- A cable bundle in a polyurethane sleeve lies as a loose flat coil on the zinc-plated steel bottom plate of a robot's base. It slides a little each time the waist turns, up to 170° each way. This part gives it a smooth, dry surface.
- Centre: the waist axis, free of holes out to the plate's screws.
- The coil lies mostly 75 to 135 mm from the axis, and shifts inward and outward. It is 930 mm long between its two clips, the outer of which holds it 164 mm from the axis. With the waist fully turned one way, it opens to 1.06 turns.
- The nearest screw bosses, 23 mm across, clamp the plate on a circle of 378 mm.
- A steel strip sweeps round 3 mm above the plate; a screw's end stands 1 mm out below it.
- No grease: it would collect dust.
- 1,200 a year.

Polyurethane cable sleeve drags on zinc-plated steel, and its own weight is all that presses it down. A thin plastic skin is enough. I choose self-adhesive PET film, which is hard, slides dry and needs no fastening that a cable could catch on.

It is a plain disc, 344 mm in diameter. The bosses begin 189 − 11.5 = 177.5 mm from the axis, so the edge at 172 mm stays 5.5 mm clear and the screws clamp metal on metal. It still reaches 37 mm beyond the coil as that mostly lies. Fully opened, though, the coil has a mean radius of 930 / (2π × 1.06) = 140 mm, and its outer clip pulls it off centre, so it may reach the film's edge. On the first robot, turn the waist to both ends several times, then take the plate off and look for rub marks beyond the film. If there are any, the film must be made larger, with cut-outs round the bosses.

At 0.5 mm thick it leaves 2.5 mm under the sweeping strip, and 1.5 mm under the screw's end. Having no holes, it can be stuck on at any angle. The discs are laser-cut on their backing paper.

The part in build123d (millimetres):

```python
"""Glide liner."""

import math
from typing import NamedTuple
from build123d import *

def polar(radius, angle, about=(0, 0)):
    return about[0] + radius * math.cos(math.radians(angle)), about[1] + radius * math.sin(math.radians(angle))


def heading(a, b):
    return math.degrees(math.atan2(b[1] - a[1], b[0] - a[0]))


def disc(diameter, about=(0, 0)):
    return [(*about, diameter / 2)]


def wrap(circles):
    """An outline is a band laid anticlockwise round circles (u, v, radius); a negative radius is a hollow. Gives each arc's centre, radius, start and sweep."""
    normals = [heading(a, b) - math.degrees(math.acos((a[2] - b[2]) / math.dist(a[:2], b[:2]))) for a, b in zip(circles, circles[1:] + circles[:1])]
    return [((u, v), r, normals[k - 1], (normals[k] - normals[k - 1]) % 360 - 360 * (r < 0)) for k, (u, v, r) in enumerate(circles)]


def outline(circles):
    if len(circles) == 1:
        return Face(Wire.make_circle(circles[0][2], Plane(origin=circles[0][:2])))
    arcs = [[polar(r, start + sweep * k / 2, centre) for k in range(3)] for centre, r, start, sweep in wrap(circles)]
    edges = []
    for arc, following in zip(arcs, arcs[1:] + arcs[:1]):
        if math.dist(arc[0], arc[2]) > 1e-6:
            edges.append(Edge.make_three_point_arc(*arc))
        edges.append(Edge.make_line(arc[2], following[0]))
    return Face(Wire(edges))


def machine(cuts):
    for cut in cuts:
        add(cut.solids(), mode=Mode.SUBTRACT)


class Blank(NamedTuple):
    """A piece cut from sheet: its outline, the outlines of its holes, and its thickness."""

    shape: list
    holes: list
    thick: float


GLIDE_LINER = Blank(disc(344), [], 0.5)  # self-adhesive film, on which the trunk's coil slides dry
blank = GLIDE_LINER
cuts = ()

with BuildPart() as piece:
    with BuildSketch():
        add(outline(blank.shape))
        add([outline(hole) for hole in blank.holes], mode=Mode.SUBTRACT)
    extrude(amount=blank.thick)
    machine(cuts)

result = piece.part
```
